As a crawler's chain wears, its idlers have to be moved. This piece carries one idler, and moves it by up to 4 mm from a fixed screw. It must hold its setting under load and be reset by hand in the field, in sewage and grit. 144 a year.

Measure from the body's wall, outward. An M5 screw enters the wall; a 2.5 mm pin stands 2.8 out of it, 10.5 from the screw. A 0.5 mm facing covers the wall, except for 18 mm round the screw and 5 mm round the pin.

The idler runs on two polymer bushes of 15 mm bore. With their flanges they reach from 4.0 to 13.5. A 15 mm washer under the screw's head retains them.

The chain loads the idler with at most 354 N. One idler a side has two such pins, 160° apart round the screw, and needs a single setting. The others need nine, spread evenly over that angle.

Friction alone would let the setting creep, so the wall's pin locks it. At 354 N and 4 mm throw the pin takes 354 × 4 / 10.5 = 135 N, or 27 MPa in shear.

Nine holes, 2.6 wide and 20° apart, lie round the screw's axis. Each is 2.3 deep and takes 2.1 of the pin. The crew slackens the screw 2.5 mm, lifts the piece off, turns it by its 27 mm hexagon and drops it on the next hole. The end holes are the limits, and take both pins where there are two.

A 17 mm land, 0.7 high, seats on bare metal and holds the hexagon 0.2 clear of the facing.

The journal is 14.92, for 0.08 play in the bushes, and 9.7 long, which leaves the idler 0.2 end float. The screw's hole passes through it off centre and leaves 0.8 mm of wall at the thinnest place, which is the price of 4 mm of throw in a 15 mm bush.

It is turned and milled from 303 bar.

The model, in CadQuery:

```python
"""Eccentric. z = 30 is the face of the body's wall, and +z points outward. The journal's axis is at x = 0, the screw's at x = -4."""

from math import cos, radians
import cadquery as cq

HULL_W = 60
SIDE = HULL_W / 2
BREAK = 0.3
BUSH_BORE = 15
BUSH_FLANGE_T = 1
BUSH_PLAY = 0.08
END_FLOAT = 0.2
IDLER_IN, IDLER_OUT = 35, 42.5
THROW, ECCENTRIC_FLATS, ECCENTRIC_LAND_D, ECCENTRIC_LAND = 4, 27, 17, 0.7
INDEX_R, INDEX_STEP, INDEX_SPAN, INDEX_HOLE_D, INDEX_HOLE_DEPTH = 10.5, 20, 80, 2.6, 2.3
CLOSE_M5 = 5.3

ECCENTRIC_IN = SIDE + ECCENTRIC_LAND
ECCENTRIC_FACE, ECCENTRIC_OUT = IDLER_IN - BUSH_FLANGE_T - END_FLOAT / 2, IDLER_OUT + BUSH_FLANGE_T + END_FLOAT / 2

journal = (
    cq.Workplane("XY", origin=(0, 0, ECCENTRIC_FACE))
    .circle((BUSH_BORE - BUSH_PLAY) / 2)
    .extrude(ECCENTRIC_OUT - ECCENTRIC_FACE)
    .faces(">Z")
    .edges()
    .chamfer(BREAK)
)
land = (
    cq.Workplane("XY", origin=(-THROW, 0, SIDE))
    .circle(ECCENTRIC_LAND_D / 2)
    .extrude(ECCENTRIC_LAND)
)
screw_hole = (
    cq.Workplane("XY", origin=(-THROW, 0, SIDE - 1))
    .circle(CLOSE_M5 / 2)
    .extrude(ECCENTRIC_OUT - SIDE + 2)
)
index_holes = (
    cq.Workplane("XY", origin=(-THROW, 0, ECCENTRIC_IN))
    .polarArray(INDEX_R, -INDEX_SPAN, 2 * INDEX_SPAN, 2 * INDEX_SPAN // INDEX_STEP + 1)
    .circle(INDEX_HOLE_D / 2)
    .extrude(INDEX_HOLE_DEPTH)
)

eccentric = (
    cq.Workplane("XY", origin=(0, 0, ECCENTRIC_IN))
    .polygon(6, ECCENTRIC_FLATS / cos(radians(30)))
    .extrude(ECCENTRIC_FACE - ECCENTRIC_IN)
    .union(journal)
    .union(land)
    .cut(screw_hole)
    .cut(index_holes)
)

result = eccentric
```
